A cam on a spring-driven camshaft is held by a latch, which catches a small roller beside the cam. This pin joins the roller to the cam, and also supports the spring of a pawl on the cam's other side.

- Cam: 12 mm thick, hardened, with a 10 mm hole 29 mm from the camshaft's axis.
- Roller: 16 mm across, 8 mm bore, 8 mm wide. It runs from 17.4 to 25.4 mm off the cam's right face and must turn freely.
- Latch load on the roller: 430 N, square to the pin.
- Pawl spring: 5 mm across, pushing straight away from the camshaft. Its foot stands 31 mm from the camshaft's axis, its middle 3.2 mm off the cam's left face.
- A gear's hub, 48 mm across, turns on the camshaft up to 0.2 mm from that left face.
- 10,000 operations, greased, indoors; 1,200 a year.

One stepped pin, pressed through the cam, serves both sides. It is turned from 42CrMo4, hardened to 45 HRC and ground, because the roller runs directly on it.

The middle is 10 mm thick and reaches 17.2 mm past the cam, where its shoulder sets the roller's place. The roller turns on a journal of 7.95 mm between that shoulder and an E-clip, with 0.4 mm of end play. Bending is worst at the cam's face: 430 N x 21.4 mm = 9.2 N m, or 94 MPa on 10 mm.

The left end is only 7.8 mm thick. At 10 mm it would touch the gear's hub, since 29 - 5 = 24 mm is just the hub's radius; now it clears by 1.1 mm. The slim end also passes freely through the cam's hole as the pin is pressed in.

A flat-bottomed pocket, 5.5 mm wide, is milled into its outward side and keeps the pawl's spring from slipping off.

The model, in CadQuery:

```python
"""Stop roller pin. Through the cam: the pawl's spring sits in its left end, the stop roller runs on its right.

z runs along the pin's axis from left to right, with the cam from z = 4.5 to 16.5; +x points away from the camshaft.
"""

import cadquery as cq

RUN, PRESS, FLOAT = 0.05, 0.03, 0.2  # running play and interference on the diameter, end float
CAM_X = 4.5
STOP_ROLLER_SEAT = 10
PAWL_X = -1.7
PAWL_T = 6
LATCH_T = 8
TRIP_LATCH_X = 17.5
LATCH_BEARING_W = 16
CLOSING_LATCH_X = TRIP_LATCH_X + LATCH_BEARING_W + FLOAT
SEAT_D = 5.5

CLIP_GROOVE, CLIP_T = 6, 0.7  # DIN 6799: groove, thickness
CLIP_LAND = 1.5

start = PAWL_X - 1
groove_z = CLOSING_LATCH_X + LATCH_T + 2 * FLOAT
end = groove_z + CLIP_T + CLIP_LAND

cam_r = 7.8 / 2
roller_r = (STOP_ROLLER_SEAT + PRESS) / 2
latch_r = (8 - RUN) / 2
groove_r = CLIP_GROOVE / 2

pin = (
    cq.Workplane("XZ")
    .polyline([
        (0, start),
        (cam_r, start),
        (cam_r, CAM_X),
        (roller_r, CAM_X),
        (roller_r, CLOSING_LATCH_X),
        (latch_r, CLOSING_LATCH_X),
        (latch_r, groove_z),
        (groove_r, groove_z),
        (groove_r, groove_z + CLIP_T + 0.05),
        (latch_r, groove_z + CLIP_T + 0.05),
        (latch_r, end),
        (0, end),
    ])
    .close()
    .revolve(360, (0, 0), (0, 1))
    .faces("<Z or >Z")
    .edges()
    .chamfer(0.3)
)

spring_seat = (
    cq.Workplane("YZ", origin=(2, 0, PAWL_X + PAWL_T / 2))
    .circle(SEAT_D / 2)
    .extrude(3)
)

result = pin.cut(spring_seat)
```
